- Job: seat 90 round-bottomed tubes, 12 to 13 mm across, in a laboratory rack and guide them at half height.
- Datum: bench z = 0, rack centre x = y = 0, back +y. Tubes stand 6 x 15 at 15.8 mm pitch.
- The upper frame drops straight on. At x = ±39.5 and ±86.9 it has split tabs 5.2 mm wide, 7 over the barbs; each prong bends 0.7.
- Front tabs: y -48.3 to -46.5, barb faces z 27.1. The ribs above them rest at z 34.5.
- Back tabs: y 49.7 to 51.5, barb faces z 4.3, tips z 1.9. The back wall rests at z 6.4.
- Above the back tabs, ramped grooves lead to holes 5.6 wide, z 31.9 to 34.7, in that wall's inner face, y 48.7.
- Loads: 20 N of tubes, or 20 N on a corner tube; 2.6 N pull per tab.
- Steam at 121 °C, ethanol, bleach.
- Tray: 250 x 110 mm.
- 100,000 a year.

The upper frame closes the back, so this is a C: base, front wall and centre grid, injection moulded in polypropylene, which stands the steam and the bleach.

A slide draws out backwards between the tiers. Its 0.5 degree draft thins the base from 2.8 to 1.9 mm and the grid from 3.3 to 2.4 mm.

Seats 6.5 mm square centre the tubes, with 8 mm drains between them. The ring feet keep the back tabs' tips off the bench, and the line round them passes just outside the corner tubes' axes, so a central push there tips nothing.

The front tabs pass through holes in the grid and catch under lugs that end at z 27.3, 0.2 mm above the barbs. Tube openings beside these holes get 6 mm corners, or almost no plastic would remain. The back tabs catch under four ears of the base. Studs 1 mm long on the grid's rear edge click into the wall's holes and hold it level.

CAD program (CadQuery, mm):

```python
"""Lower frame. Base, lower front wall and centre grid, open to the back."""

import cadquery as cq
from math import radians, tan

LENGTH = 245
WIDTH = 103
CENTRE_TOP = 34.5
PANEL, CORNER_R = 3, 10  # thickness of the walls; the tiers' corners
CENTRE, BASE = 3.3, 2.8  # thickness at the front; the slide between these tiers leaves them 0.9 thinner at the back
DRAFT, FINE_DRAFT, EDGE_R = 2, 0.5, 0.6  # the fine draft is for inner faces, snaps and lugs
COLUMNS, ROWS, PITCH = 15, 6, 15.8
FIRST_X, FIRST_Y = -(COLUMNS - 1) / 2 * PITCH, -(ROWS - 1) / 2 * PITCH
OPENING, OPENING_R, WIDE_R = 13.5, 1.5, 6  # 13.3 at the underside: the hole for 13x75 and 13x100 tubes
MOUTH = 0.5
SEAT, DRAIN, SEAT_R = 6.5, 8, 1  # a seat under each tube, a drain between every four
POST, RAIL, WINDOW_R = 14, 8.5, 2
POST_BARS = (2, 5, 10, 13)  # each post is in line with a bar of the grids
POSTS = [(n - COLUMNS / 2) * PITCH for n in POST_BARS]
WALL_L = 2 * POSTS[-1] + POST
INSIDE = WIDTH / 2 - PANEL  # the walls' inner faces
FOLD_R, FOLD_SUNK, FOLD_DROP = 1.8, 0.2, 4.5  # a fold's radius; its relief's depth, and reach along the wall
NOTCH, MITRE, MITRE_RISE = 1.2, 0.7, 2.3  # at each end of a fold: the notch in the tier, and the step that shows the wall's mitre
PRONG = 1.8
TAB_SLOT = 1.6
TAB_L = 7.4
PLAY = 0.2
TAB_W = TAB_SLOT + 2 * PRONG
HOLE_W, HOLE_D = TAB_W + 2 * PLAY, PRONG + 2 * PLAY
CATCH_W, CATCH_L = 1.8, 2.8  # the front tabs' barbs hook under square lugs of the lower wall
EAR_W = 10
EAR_L = 5
EAR_R = 1.5
STUD_L = 1
FOOT_H, FOOT_D, FOOT_WALL = 4.5, 5, 1.5  # ring feet
FEET = ((117, 37), (POSTS[-1], 41), (2 * PITCH, 0))  # mirrored: outside the end tubes, a little inside the walls and under the middle
SPRUE_D = 3.6  # the sprue's stub under the base is cut level with the feet
MARK_DEPTH = 0.15
GRID_MARK = 3
POST_MARK = 5
FOLD_MARK, FOLD_MARK_DEPTH = 4.5, 0.05
MARKED_BARS = {2: (-5.5, -3.5, -1.5, 0.5, 3.5, 5.5), 1: (-6.5, -4.5, -2.5, 2.5, 4.5, 6.5), 0: (-1.5, 1.5)}  # in pitches, y: x
END_MARK_X = 119.6
FOLD_MARKS, CENTRE_FOLD_MARKS = [0, *POSTS], [i * PITCH for i in (-5, -3, 0, 3, 5)]
BASE_FACE = cq.Plane((0, -WIDTH / 2, FOOT_H + BASE), (1, 0, 0), (0, tan(radians(FINE_DRAFT)), 1))
CENTRE_FACE = cq.Plane((0, -WIDTH / 2, CENTRE_TOP - CENTRE), (1, 0, 0), (0, -tan(radians(FINE_DRAFT)), 1))
POST_TAB_Y = WIDTH / 2 - PRONG


def rounded(length, width, radius, angle=0):
    """A rectangle with rounded corners."""
    return cq.Sketch().rect(length, width, angle).vertices().fillet(radius)


def tier(thickness):
    """A plate with a rounded rim at the top, cut back where the walls pass."""
    plate = (
        cq.Workplane()
        .placeSketch(rounded(LENGTH, WIDTH, CORNER_R))
        .extrude(thickness, taper=DRAFT)
        .faces(">Z")
        .edges()
        .fillet(EDGE_R)
    )
    notches = (
        cq.Workplane()
        .pushPoints([(0, -WIDTH / 2), (0, WIDTH / 2)])
        .box(WALL_L + 2 * NOTCH, 2 * PANEL, 3 * thickness)
    )
    return plate.cut(notches)


def opening(wide):
    """The room of one tube opening with its lead-in; wide lists the corners, as signs of x and y, that have the wide radius."""
    square = cq.Sketch().rect(OPENING, OPENING)
    for x, y in ((-1, -1), (1, -1), (1, 1), (-1, 1)):
        corner = cq.selectors.NearestToPointSelector((x * OPENING, y * OPENING, 0))
        square = square.reset().vertices(corner).fillet(WIDE_R if (x, y) in wide else OPENING_R)
    lip = cq.Workplane(origin=(0, 0, -MOUTH / 2)).box(OPENING + 3 * MOUTH, OPENING + 3 * MOUTH, MOUTH)
    reach = OPENING / 2 + MOUTH
    rim = cq.selectors.BoxSelector((-reach, -reach, -MOUTH / 4), (reach, reach, MOUTH / 4))
    return (
        cq.Workplane()
        .placeSketch(square)
        .extrude(CENTRE, taper=DRAFT)
        .union(lip)
        .edges(rim)
        .chamfer(MOUTH)
    )


def openings(front_corners):
    """The tube openings of a grid. Its four outer corners are wide, and the front_corners, given as (column, side)."""
    wide = {(i, ROWS - 1, side, 1) for i, side in front_corners}
    wide |= {(i, j, x, y) for i, x in ((0, -1), (COLUMNS - 1, 1)) for j, y in ((0, -1), (ROWS - 1, 1))}
    rooms, placed = {}, []
    for i in range(COLUMNS):
        for j in range(ROWS):
            corners = frozenset(c[2:] for c in wide if c[:2] == (i, j))
            if corners not in rooms:
                rooms[corners] = opening(corners).val()
            placed.append(rooms[corners].translate(cq.Vector(FIRST_X + i * PITCH, FIRST_Y + j * PITCH, 0)))
    return (
        cq.Workplane(obj=cq.Compound.makeCompound(placed))
        .rotate((0, 0, 0), (1, 0, 0), 180)
        .translate((0, 0, CENTRE_TOP))
    )


def diamonds(side, columns, rows):
    """Square holes through the base, turned 45 degrees, which widen downward."""
    spread = BASE * tan(radians(DRAFT))
    return (
        cq.Workplane(origin=(0, 0, FOOT_H))
        .rarray(PITCH, PITCH, columns, rows)
        .placeSketch(rounded(side + 2 * spread, side + 2 * spread, SEAT_R + spread, 45))
        .extrude(BASE, taper=DRAFT)
    )


def wall(bottom, top, sill, head):
    """A wall from bottom to top, with three windows from sill to head between its posts."""
    outer = WALL_L / 2 - PANEL * tan(radians(DRAFT))
    frame = (
        cq.Workplane("XZ", origin=(0, top, 0))
        .polyline([(-outer, 0), (outer, 0), (WALL_L / 2, PANEL), (-WALL_L / 2, PANEL)])
        .close()
        .extrude(top - bottom)
        .edges("|Y")
        .edges("<Z")
        .fillet(EDGE_R)
    )
    for left, right in zip(POSTS, POSTS[1:]):
        window = (
            cq.Workplane(origin=((left + right) / 2, (sill + head) / 2, 0))
            .placeSketch(rounded(right - left - POST, head - sill, WINDOW_R))
            .extrude(PANEL, taper=DRAFT)
        )
        frame = frame.cut(window)
    rims = cq.selectors.BoxSelector((POSTS[0], bottom + PLAY, -1), (POSTS[-1], top - PLAY, 1))
    return frame.faces("<Z").edges(rims).fillet(EDGE_R)


def fold_skin(depth):
    bend = FOLD_R + FOLD_SUNK
    return (
        cq.Workplane("YZ", origin=(-WALL_L / 2, 0, 0))
        .moveTo(0, 0)
        .lineTo(PANEL, 0)
        .lineTo(PANEL, depth)
        .lineTo(bend, depth)
        .tangentArcPoint((depth, bend), relative=False)
        .lineTo(depth, FOLD_DROP)
        .lineTo(0, FOLD_DROP)
        .close()
        .extrude(WALL_L)
    )


def fold(marked):
    """What a square corner loses to become a fold: its rounded relief, marks, and mitred ends. y runs along the tier, z along the wall."""
    marks = (
        cq.Workplane(cq.Plane((0, 0, 0), (1, 0, 0), (0, 1, 1)))
        .pushPoints([(x, 0) for x in marked])
        .ellipse(FOLD_MARK / 2, 0.4 * FOLD_MARK)  # a round mark, wrapped round the fold
        .extrude(PANEL)
        .intersect(fold_skin(FOLD_SUNK + FOLD_MARK_DEPTH))
    )
    room = fold_skin(FOLD_SUNK).union(marks)
    for x in (-WALL_L / 2, WALL_L / 2 - MITRE):
        mitre = (
            cq.Workplane("YZ", origin=(x, 0, 0))
            .polyline([(0, 0), (PANEL, 0), (PANEL, MITRE_RISE)])
            .close()
            .extrude(MITRE)
        )
        room = room.union(mitre)
    return room


def base():
    """The plate on its feet, with four holed ears at the back for the back tabs."""
    slope = FOOT_H * tan(radians(DRAFT))
    foot = (
        cq.Workplane("XZ")
        .polyline([
            (FOOT_D / 2 - FOOT_WALL + slope, 0),
            (FOOT_D / 2 - slope, 0),
            (FOOT_D / 2, FOOT_H),
            (FOOT_D / 2 - FOOT_WALL, FOOT_H),
        ])
        .close()
        .revolve(360, (0, 0, 0), (0, 1, 0))
        .val()
    )
    feet = (
        cq.Workplane()
        .pushPoints([(i, j) for x, y in FEET for i in (-x, x) for j in {-y, y}])
        .eachpoint(lambda loc: foot.moved(loc))
    )
    sprue = cq.Workplane(obj=cq.Solid.makeCone(SPRUE_D / 2 - slope, SPRUE_D / 2, FOOT_H))

    # the back wall stands on this sill
    sill = cq.Workplane(origin=(0, INSIDE + PANEL / 2, FOOT_H + BASE / 2)).box(WALL_L, PANEL, BASE)
    relief = fold_skin(FOLD_SUNK).rotate((0, 0, 0), (0, 0, 1), 180).translate((0, WIDTH / 2, FOOT_H))
    ears = (
        cq.Workplane(origin=(0, 0, FOOT_H))
        .pushPoints([(x, INSIDE) for x in POSTS])
        .placeSketch(rounded(EAR_W, 2 * EAR_L, EAR_R))
        .extrude(BASE)
    )
    holes = (
        cq.Workplane(origin=(0, 0, FOOT_H))
        .pushPoints([(x, POST_TAB_Y + PRONG / 2) for x in POSTS])
        .rect(HOLE_W, HOLE_D)
        .extrude(BASE, taper=FINE_DRAFT)
    )
    return (
        tier(BASE)
        .rotate((0, 0, 0), (1, 0, 0), 180)
        .translate((0, 0, FOOT_H + BASE))
        .union(sill)
        .cut(relief)
        .union(ears)
        .cut(holes)
        .cut(cq.Workplane(BASE_FACE).rect(2 * LENGTH, 2 * LENGTH).extrude(BASE))
        .union(feet)
        .union(sprue)
    )


def centre_grid():
    """Four square studs on its back edge hold it both up and down."""
    crossings = [(i * PITCH, k * PITCH) for j, bars in MARKED_BARS.items() for i in bars for k in {-j, j}]
    ends = [(x, k * PITCH) for x in (-END_MARK_X, END_MARK_X) for k in (-2, 0, 2)]
    marks = (
        cq.Workplane(origin=(0, 0, CENTRE_TOP))
        .pushPoints(crossings + ends)
        .circle(GRID_MARK / 2)
        .extrude(-MARK_DEPTH)
    )
    studs = (
        cq.Workplane(origin=(0, 0, CENTRE_TOP - CENTRE / 2))
        .pushPoints([(x, INSIDE + STUD_L / 2) for x in POSTS])
        .box(TAB_W, STUD_L, CENTRE)
    )
    return (
        tier(CENTRE)
        .translate((0, 0, CENTRE_TOP - CENTRE))
        .cut(marks)
        .union(studs)
        .cut(cq.Workplane(CENTRE_FACE).rect(2 * LENGTH, 2 * LENGTH).extrude(-CENTRE))
    )


def lower_wall():
    """Closed windows, and two catch lugs inside each post."""
    catch = CENTRE_TOP - TAB_L + PLAY
    catch_h = CENTRE_TOP - catch - CENTRE / 2
    marks = (
        cq.Workplane()
        .pushPoints([(x, (FOOT_H + CENTRE_TOP) / 2) for x in POSTS])
        .circle(POST_MARK / 2)
        .extrude(MARK_DEPTH)
    )
    lugs = (
        cq.Workplane(origin=(0, 0, PANEL))
        .pushPoints([(x + side * (HOLE_W + CATCH_W) / 2, catch + catch_h / 2) for x in POSTS for side in (-1, 1)])
        .rect(CATCH_W, catch_h)
        .extrude(CATCH_L, taper=FINE_DRAFT)
    )
    return (
        wall(FOOT_H, CENTRE_TOP, FOOT_H + RAIL, CENTRE_TOP - RAIL)
        .cut(marks)
        .union(lugs)
        .rotate((0, 0, 0), (1, 0, 0), 90)
        .rotate((0, 0, 0), (0, 0, 1), 180)
        .translate((0, -WIDTH / 2, 0))
    )


# for a front tab, with a lead-in behind it
spread = CENTRE * tan(radians(FINE_DRAFT))
lead_in = (
    cq.Workplane("YZ", origin=(-HOLE_W / 2, 0, 0))
    .polyline([(0, CENTRE), (HOLE_D / 2, 0), (HOLE_D + MOUTH, CENTRE)])
    .close()
    .extrude(HOLE_W)
)
hole = (
    cq.Workplane(origin=(0, HOLE_D / 2, 0))
    .rect(HOLE_W, HOLE_D)
    .workplane(offset=CENTRE)
    .rect(HOLE_W + 2 * spread, HOLE_D + 2 * spread)
    .loft()
    .union(lead_in)
    .val()
)
holes = (
    cq.Workplane(origin=(0, 0, CENTRE_TOP - CENTRE))
    .pushPoints([(x, -INSIDE) for x in POSTS])
    .eachpoint(lambda loc: hole.moved(loc))
)

base_fold = fold(FOLD_MARKS).translate((0, -WIDTH / 2, FOOT_H))
centre_fold = fold(CENTRE_FOLD_MARKS).rotate((0, 0, 0), (0, 1, 0), 180).translate((0, -WIDTH / 2, CENTRE_TOP))

frame = (
    base()
    .union(lower_wall())
    .union(centre_grid())
    .cut(base_fold)
    .cut(centre_fold)
    .cut(holes)
    .cut(diamonds(SEAT, COLUMNS, ROWS))
    .cut(diamonds(DRAIN, COLUMNS - 1, ROWS - 1))
    .cut(openings([corner for n in POST_BARS for corner in ((n - 1, 1), (n, -1))]))
)

result = frame
```
